- Job: hinges the fingertip of a prosthetic finger to its first link.
- Datum: the joint's axis; x across, y to the finger's back, z toward the tip.
- Joint: the link's rounded head, 4.7 mm in radius and 11.8 mm wide, carries two fixed studs with 4.45 mm heads, from x = ±5.9 to ±7.1. The fork turns on these heads, by 94°.
- Stop: with the finger open, the link's heel meets the fork's back at z = 3.2.
- Cord: two looped ends on a 2 mm cross pin at y = −1.9, z = 5.6, pulling 100 N.
- Return spring: 2.8 mm across, from behind the joint to a 1 mm cross pin at y = 0.3, z = 21.5.
- Fingertip: a plastic sleeve from z = 9, with a bore on y = 0.3 narrowing from 7.4 to 7.06 mm; two M2 screws from +x at z = 13.6 and 18.4.
- Load: 10 N on the pad, 39 mm from the joint.
- Width: at most 15 mm. 1200 a year.

Cord and fingertip load the joint with about 110 N together, so the fork can be thin. It is milled from 7075-T6 and anodised black. Two cheeks of 1.05 mm stand beside the link's head, and the whole is 14.2 mm wide.

The cheeks turn on the studs' large heads. 110 N over 2 × 0.85 × 4.5 mm is about 14 MPa, low enough for anodised aluminium on steel without separate bushes.

Both seats of the cord's pin are reamed in line in a jig, because the pin is pressed through both cheeks.

A 7 mm stub in one piece with the fork fills the fingertip's bore and takes its two screws. A slot 3.4 mm wide runs along the stub and holds the return spring, so the spring needs no room of its own in the fingertip. The slot is open to the back, and the stub stays whole on the palm side.

The back ends in a flat face at z = 3.2, which lands on the link's heel and sets the open finger.

CAD program (OpenSCAD, mm):

```openscad
// Tip fork.

$fn = 96;
eps = 0.01;

LEAD_IN = 0.3;
SPRING_SLOT = 1.7;
PIN_D = 1;
STUD_HEAD_D = 4.5;
SPRING_END = [0.3, 21.5];
FORK_IN = 6.05;
FORK_HALF = 7.1;
FORK_TOP = 9;
FORK_WINDOW_Z = 7.4;
FORK_STOP_Z = 3.2;  // the return spring draws this face onto the heel of the link, which so sets the open tip
FORK_SIDE = [[-4.3, -4.3, 4.2], [4.3, -4.3, 4.2], [4.3, FORK_STOP_Z], [6.3, FORK_STOP_Z], [6.6, FORK_TOP], [-3.6, FORK_TOP], [-4.3, 5, 3]];
FORK_END = [[-FORK_HALF, -6], [FORK_HALF, -6], [FORK_HALF, 6.6, 4.6], [-FORK_HALF, 6.6, 4.6]];
FORK_FRONT = [[-FORK_HALF, -5], [FORK_HALF, -5], [FORK_HALF, 6.2], [6.7, FORK_TOP], [-6.7, FORK_TOP], [-FORK_HALF, 6.2]];
TENDON_PIN = [-1.9, 5.6];
TENDON_PIN_D = 2;  // 1 kg on the open fingertip pulls 100 N, and bends the pin with 380 MPa; it yields at 1400
INSERT_D = 7;
INSERT_Y = 0.3;
INSERT_TOP = 23.2;
INSERT_FLOOR = -1.5;
TIP_SCREWS = [13.6, 18.4];
TIP_SCREW_D = 2;

function xy(c) = [c[0], c[1]];
function unit(v) = v / norm(v);

// Points of the arc of radius r in the corner p, with a and b the directions to its neighbours.
function arc(p, a, b, r) =
    let (
        half = acos(a * b) / 2,
        centre = p + unit(a + b) * r / sin(half),
        start = atan2(a[0], -a[1]),
        sweep = 180 - 2 * half,
        n = max(2, ceil($fn * sweep / 360))
    )
    [for (i = [0:n]) centre + r * [cos(start + sweep * i / n), sin(start + sweep * i / n)]];

// Counterclockwise corners [u, v], each rounded if it has a radius.
function rounded(corners) =
    let (n = len(corners))
    [for (k = [0:n - 1])
        let (c = corners[k], p = xy(c))
        each len(c) < 3 ? [p] : arc(
            p,
            unit(xy(corners[(k + n - 1) % n]) - p),
            unit(xy(corners[(k + 1) % n]) - p),
            c[2]
        )
    ];

module outline(corners) {
    polygon(rounded(corners));
}

// Extrudes a sketch drawn in y and z.
module along_x(x0, x1) {
    translate([x0, 0, 0]) rotate([90, 0, 90]) linear_extrude(x1 - x0) children();
}

// Extrudes a sketch drawn in x and z.
module along_y(y0, y1) {
    translate([0, y1, 0]) rotate([90, 0, 0]) linear_extrude(y1 - y0) children();
}

// Extrudes a sketch drawn in x and y.
module along_z(z0, z1) {
    translate([0, 0, z0]) linear_extrude(z1 - z0) children();
}

module body() {
    intersection() {
        along_x(-8, 8) outline(FORK_SIDE);
        along_z(-5, FORK_TOP + 1) outline(FORK_END);
        along_y(-8, 8) outline(FORK_FRONT);
    }
}

// Room for the link between the cheeks, open to the front up to z = top.
module room(top) {
    along_x(-FORK_IN, FORK_IN)
        polygon([
            [-7, -5], [5, -5], [4.3, FORK_STOP_Z], [4.3, 5], [1.2, 5],
            [1.2, 7], [INSERT_FLOOR, 7], [INSERT_FLOOR, top], [-7, top]
        ]);
}

// Spring insert, rooted in the top of the fork.
module insert() {
    r = INSERT_D / 2;
    translate([0, INSERT_Y, 0])
        rotate_extrude()
            polygon([
                [0, FORK_TOP - 1], [r, FORK_TOP - 1], [r, INSERT_TOP - LEAD_IN],
                [r - LEAD_IN, INSERT_TOP], [0, INSERT_TOP]
            ]);
}

module spring_slot() {
    // rounded at its back within the fork
    along_z(0, FORK_TOP + eps)
        outline([
            [-SPRING_SLOT, INSERT_FLOOR], [SPRING_SLOT, INSERT_FLOOR],
            [SPRING_SLOT, 4.3, 1.6], [-SPRING_SLOT, 4.3, 1.6]
        ]);
    // open to the room below and to the back of the insert above
    along_x(-SPRING_SLOT, SPRING_SLOT)
        polygon([
            [INSERT_FLOOR - 1, 0], [2, 0], [2, FORK_TOP], [5, FORK_TOP],
            [5, INSERT_TOP + 1], [INSERT_FLOOR, INSERT_TOP + 1],
            [INSERT_FLOOR, FORK_TOP], [INSERT_FLOOR - 1, FORK_TOP]
        ]);
}

module window() {
    along_y(0, 8)
        outline([
            [-SPRING_SLOT, 0], [SPRING_SLOT, 0],
            [SPRING_SLOT, FORK_WINDOW_Z, 1.2], [-SPRING_SLOT, FORK_WINDOW_Z, 1.2]
        ]);
}

// A through hole towards -x, with a chamfer out to the diameter of its mouth.
module bore(at, d, depth, mouth = 0) {
    translate(at) rotate([0, -90, 0]) {
        translate([0, 0, -eps]) cylinder(h = depth + 2 * eps, d = d);
        if (mouth > d)
            translate([0, 0, -eps])
                cylinder(h = (mouth - d) / 2 + eps, d1 = mouth + 2 * eps, d2 = d);
    }
}

difference() {
    union() {
        difference() {
            body();
            room(FORK_TOP + 1);
        }
        difference() {
            insert();
            room(FORK_TOP);
        }
    }
    spring_slot();
    window();  // window in its back

    bore([FORK_HALF, 0, 0], STUD_HEAD_D, 2 * FORK_HALF, 4.9);
    for (z = TIP_SCREWS)
        bore([INSERT_D / 2, INSERT_Y, z], TIP_SCREW_D, 1.8);
    bore([INSERT_D / 2, SPRING_END[0], SPRING_END[1]], PIN_D, INSERT_D);
    bore([FORK_HALF, TENDON_PIN[0], TENDON_PIN[1]], TENDON_PIN_D, 2 * FORK_HALF, 2.3);
}
```
